- Job: cools a drone's electronics and carries the fan.
- Datum: main board's underside z = 0, processor centre x = y = 0, y aft.
- Processor: 17 x 17 mm, 6 W, face at z = -1.4.
- Board holes 2.2 mm at (±19, -25) and (±19, 21.5); screws come from below into the frame above.
- Through board windows of 12.8 x 4.8 mm: motor switches at (±11.8, 31.9), faces at z = 5.1, heat not yet measured; radio can at (0, -14.5), 3 W, face at z = 4.3.
- Two 1 W lamp boards at (±6.4, 31), backs at z = -13.9.
- Soft pads 1 mm thick, squeezed by a fifth.
- Fan 25 x 25 x 7 mm at (0, 2), holes 20 mm apart, blowing up.
- Air leaves by 12 slots a side, x = 20.4 to 25, pitch 3.33 mm, first at y = -17.7.
- Room: x ±28, y -29 to 37, down to z = -14, less screw bosses at (±25.2, 31) and (±28.6, -6.7), 6.4 mm across up to z = -9.2 and 4.2 mm above that, and a camera barrel 11 mm across at (0, -29.3) that reaches up to z = -8.2.
- 12,000 a year.

Heat comes from four kinds of part at different heights, so one body has to reach them all. Die-cast A380 forms plate, posts and fins in one shot; the fan's holes are tapped afterwards, and the four 2.2 mm screw holes are drilled, as they are too thin to core without draft.

A 1.6 mm plate lies under the processor, with its face 0.8 mm below it for the squeezed pad. Three posts, 11.4 x 3.4 mm at their tips, rise through the board's windows with at least 0.5 mm around them. Each stops 0.8 mm short of what it cools. A rib 24.2 mm wide reaches down to both lamp boards.

The fan hangs on four bosses 3 mm under the plate. Air strikes the plate and turns outward through 11 fins on each side. The fins stand midway between the outlet slots, so every gap faces a slot. They are 1.7 mm thick at the root, with 2.2 degrees of draft, and add about 26 cm² of surface.

Four bosses meet the board at its screw holes and set the pad's squeeze. Temperatures are to be tested.

The part in CadQuery (millimetres):

```python
"""Heat sink. Here the main board's underside is at z = 52.4, and the processor's centre at x = 0, y = 27."""

from math import radians, tan
import cadquery as cq

BELLY_FLAT = 36.5
GRILLE_Y = 29
LOUVRE_FIRST = 9.3
LOUVRE_PITCH = 3.33
LAMP_Y = 58
LAMP_SPACING = 12.8
MAIN_Z = 52.4
MAIN_HALF = 22.3
SINK_SCREWS = [(19, 2), (19, 48.5)]
DRIVER_Z = 58.6
RADIO_Z = 59.2
SINK_PLATE = (48.6, 50.2)
SINK_FIN = 41.5
FAN_HOLES = 20
FAN_Z = (38.6, 45.6)
SINK_SPAN, GAP_PAD, SWITCH_HIGH, LAMP_BACK = (-1.4, 62.4), 0.8, 1.1, BELLY_FLAT + 2  # GAP_PAD: a 1 mm pad as it is squeezed
RADIO_MODULE = (20, 22, 2.5)
POST = (11.4, 3.4)
SINK_POSTS = [(11.8, 58.9, DRIVER_Z - SWITCH_HIGH), (-11.8, 58.9, DRIVER_Z - SWITCH_HIGH), (0, 12.5, RADIO_Z - RADIO_MODULE[2])]


def both(half):
    """A list of places, with its mirror image across x = 0."""
    return list(half) + [(-x, y) for x, y in half]


def oblong(length, width, radius):
    return cq.Sketch().rect(length, width).vertices().fillet(radius)


def slab(length, width, radius, z0, z1, draft):
    """A rounded oblong from z0 to z1; it narrows by the draft angle on the way."""
    by = abs(z1 - z0) * tan(radians(draft))
    start = oblong(length, width, radius)
    end = oblong(length - 2 * by, width - 2 * by, radius - by)
    return (
        cq.Workplane("XY", origin=(0, 0, z0))
        .placeSketch(start, end.moved(cq.Location(cq.Vector(0, 0, z1 - z0))))
        .loft(ruled=True)
    )


def pegs(spots, z0, z1, d, draft):
    """Round bosses of diameter d at z0 that narrow toward z1."""
    long = abs(z1 - z0)
    way = cq.Vector(0, 0, 1 if z1 > z0 else -1)
    peg = cq.Solid.makeCone(d / 2, d / 2 - long * tan(radians(draft)), long, cq.Vector(0, 0, z0), way)
    return cq.Workplane("XY").pushPoints(spots).eachpoint(lambda loc: peg.moved(loc))


def holes(spots, z0, z1, d):
    return cq.Workplane("XY", origin=(0, 0, z0)).pushPoints(spots).circle(d / 2).extrude(z1 - z0)


def stations(first, last, count):
    return [first + (last - first) * k / (count - 1) for k in range(count)]


def heat_sink_casting():
    """Under the processor, with posts up to the motor bridges and the radio and a rib down to the landing lights.

    The fan blows through its fins to the belly's side slots
    """
    low, high = SINK_PLATE
    sink = (
        cq.Workplane("XY", origin=(0, sum(SINK_SPAN) / 2, low))
        .rect(2 * MAIN_HALF, SINK_SPAN[1] - SINK_SPAN[0])
        .extrude(high - low)
        .edges("|Z")
        .fillet(3)
    )
    for x, y, z in SINK_POSTS:
        sink = sink.union(slab(*POST, 0.6, z - GAP_PAD, high - 0.1, -2).translate((x, y, 0)))
    rib = slab(LAMP_SPACING + POST[0], POST[1], 0.6, LAMP_BACK + GAP_PAD, low + 0.1, -2)
    sink = sink.union(rib.translate((0, LAMP_Y, 0)))
    sink = sink.union(pegs(both(SINK_SCREWS), high - 0.5, MAIN_Z, 5, 3))
    sink = sink.union(pegs(fan_screws(), low + 0.5, FAN_Z[1], 5.2, 5))

    inner, outer = 14.4, MAIN_HALF - 0.2
    fin = slab(outer - inner, 1.7, 0.5, low + 0.1, SINK_FIN, 2.2).val()
    spots = both([((inner + outer) / 2, y) for y in stations(LOUVRE_FIRST + LOUVRE_PITCH / 2, 44.3, 11)])
    sink = sink.union(cq.Workplane("XY").pushPoints(spots).eachpoint(lambda loc: fin.moved(loc)))
    return sink.cut(holes(both(SINK_SCREWS), 40, 60, 2.2))


def fan_screws():
    return [(i * FAN_HOLES / 2, GRILLE_Y + j * FAN_HOLES / 2) for i, j in ((1, -1), (1, 1), (-1, 1), (-1, -1))]


result = heat_sink_casting().cut(holes(fan_screws(), 40, 60, 2))
```
